A robot's base is open underneath, where the fitter reaches the cables. Please close that opening.

Take the axis of the base and its floor face as datum. The opening is 336 mm across. Round it is a recess 382 mm across and 7 mm deep. The recess floor has twelve M6 holes on a 364 mm circle, the first at 15°, and an O-ring of 2 mm cord and 345 mm bore in a groove. The screws have heads 3.3 mm high, and nothing may touch the floor plate below.

The cover carries no load. It keeps splashed coolant out, to IP54, and comes off for service. 1,500 a year.

Nothing loads this cover except its own O-ring, so a flat disc is enough. It is laser-cut from DC01 sheet and powder-coated against coolant, with no tool to pay for.

The recess sets the thickness. Of its 7 mm the screw heads take 3.3 mm, so 3 mm sheet leaves 0.7 mm above the floor plate. A 4 mm sheet would stand proud.

The disc is 378 mm across, 2 mm smaller all round than the recess, so it drops in without fitting. Twelve 6.6 mm holes match the base. The screws stand 95 mm apart along the circle, just outside the O-ring, and press the thin sheet on to it all the way round.

The model, in build123d:

```python
"""Bottom cover. z = 0 is its upper face, which lies on the recess floor, 7 mm above the base's floor face; z points down, toward the screw heads."""

import math
from typing import NamedTuple
from build123d import *

DOWN = Rot(180, 0, 0)
PITCH = {3: 0.5, 4: 0.7, 5: 0.8, 6: 1, 8: 1.25, 10: 1.5, 12: 1.75, 16: 2, 20: 2.5}
CLEARANCE = {3: 3.4, 4: 4.5, 5: 5.5, 6: 6.6, 8: 9, 10: 11, 12: 13.5, 16: 17.5, 20: 22}
DRILL_POINT = 140


def sin(degrees):
    return math.sin(math.radians(degrees))


def cos(degrees):
    return math.cos(math.radians(degrees))


def polar(radius, degrees):
    return radius * cos(degrees), radius * sin(degrees)


def circle_of(count, diameter, first=0, step=None):
    return tuple(polar(diameter / 2, first + k * (step or 360 / count)) for k in range(count))


def lift(z):
    return Pos(0, 0, z)


class Bolts(NamedTuple):
    """Screws of one joint. place is on the tapped piece's face, z toward the heads; grip runs from there to the heads."""
    place: Location
    spots: tuple
    size: int
    length: float
    grip: float
    sunk: float = 0  # depth of the counterbores
    through: float = 0  # the tapped hole opens into a room this deep
    head: str = "ISO4762"
    point: int = DRILL_POINT

    def on(self, frame):
        return self._replace(place=frame * self.place)

    @property
    def pitch(self):
        return PITCH[self.size]

    @property
    def thread(self):
        usual = math.ceil(self.length - self.grip + 2 * self.pitch)
        return self.through if 0 < self.through <= usual + 3 * self.pitch else usual

    @property
    def drilled(self):
        return self.through or math.ceil(self.thread + 2 * self.pitch)

    @property
    def name(self):
        return f"{self.head} M{self.size}x{self.length}"


def holes_for(spots, d):
    return tuple((x, y, d) for x, y in spots)


BOTTOM_RECESS = (382, 7)
BOTTOM_D = 378
COVER_THICK = 3
BOTTOM = lift(BOTTOM_RECESS[1]) * DOWN
BOTTOM_SCREWS = Bolts(BOTTOM, circle_of(12, 364, 15), 6, 12, COVER_THICK, head="ISO7380")


def round_cover(diameter, bolts, *holes):
    with BuildSketch() as shape:
        Circle(diameter / 2)
        for x, y, d in holes_for(bolts.spots, CLEARANCE[bolts.size]) + holes:
            with Locations((x, y)):
                Circle(d / 2, mode=Mode.SUBTRACT)
    return shape.sketch.face()


with BuildPart() as piece:
    extrude(round_cover(BOTTOM_D, BOTTOM_SCREWS), COVER_THICK)

result = piece.part
```
